A pipette's piston runs through a fixed O-ring, which must not shift when the piston reverses. Your part passes the return spring's force to that ring.

Zero is the mouth of the ring's counterbore. The counterbore is 6.6 mm wide, 6.9 at the mouth, and the ring's top lies 0.2 below zero. The chamber above is 8.2 mm wide, 8.4 at 2.5, then opens to 13.8 at 8. The 4 mm piston passes through the middle. Its head comes down to 23.0 at full press.

The spring is 10 mm outside and 8.6 mm inside, and must stand at 7.5. It pushes with 5.1 to 7.7 N and is slender: 57 mm long when free. Piston drag on the ring is about 1.2 N greased.

The part sits in silicone grease, is steamed at 121 °C and is lifted out for cleaning. We need 20,000 a year.

The spring's force has to land on the rubber and nowhere else. The bush therefore ends in a 6.0 mm nose, 0.8 mm long, that enters the counterbore. Its shoulder stays 0.6 mm clear of the chamber floor. If the ring swells, it simply lifts the bush. The 5.1 N preload is about four times the greased drag.

PVDF suits a greased sliding part that is steamed. Above the shoulder, the 8.0 mm body is guided by the narrow part of the chamber. The bore starts at 4.16 mm, close round the piston above the ring, and opens with draft and a flare so that the piston finds its way in.

A flange 10 mm wide and 2 mm thick seats the spring at 7.5. Above it, a spigot 14 mm long keeps the spring from bowing. It tapers from 8.3 to 7.6 mm and stops 1.5 mm short of the piston head at full press. The mould is parted and gated at the flange, away from the nose.

The part in CadQuery (millimetres):

```python
"""Seal bush. The return spring bears through its nose on the O-ring, which so stays on its seat when the piston turns back; the shoulder stands clear
of the chamber's floor. Its spigot keeps the spring straight. Zero here is the nose's end, 0.2 below the counterbore's mouth."""

from math import radians, tan
import cadquery as cq

DRAFT = 0.5
LEAN = tan(radians(DRAFT))
PISTON_D = 4
CHAMBER_R = 4.1
BUSH_NOSE_R, BUSH_NOSE_L = 3, 0.8  # the bush stands on the O-ring by this nose
BUSH_SEAT, BUSH_SPIGOT_L, SEAT_R, SEAT_T, SPIGOT_R = 7.7, 14, 5, 2, 4.15  # the return spring's seat and spigot

bore_r, under, top = PISTON_D / 2 + 0.08, BUSH_SEAT - SEAT_T, BUSH_SEAT + BUSH_SPIGOT_L
top_r = bore_r + top * LEAN
nose = [(bore_r, 0), (BUSH_NOSE_R, 0), (BUSH_NOSE_R + 0.1, BUSH_NOSE_L)]

result = (
    cq.Workplane("XZ")
    .polyline([*nose, (CHAMBER_R - 0.1, BUSH_NOSE_L), (CHAMBER_R - 0.05, under), (SEAT_R, under), (SEAT_R, BUSH_SEAT),
               (SPIGOT_R, BUSH_SEAT), (SPIGOT_R - 0.35, top), (top_r + 0.7, top), (top_r, top - 1.2)])
    .close()
    .revolve(360, (0, 0, 0), (0, 1, 0))
)
```
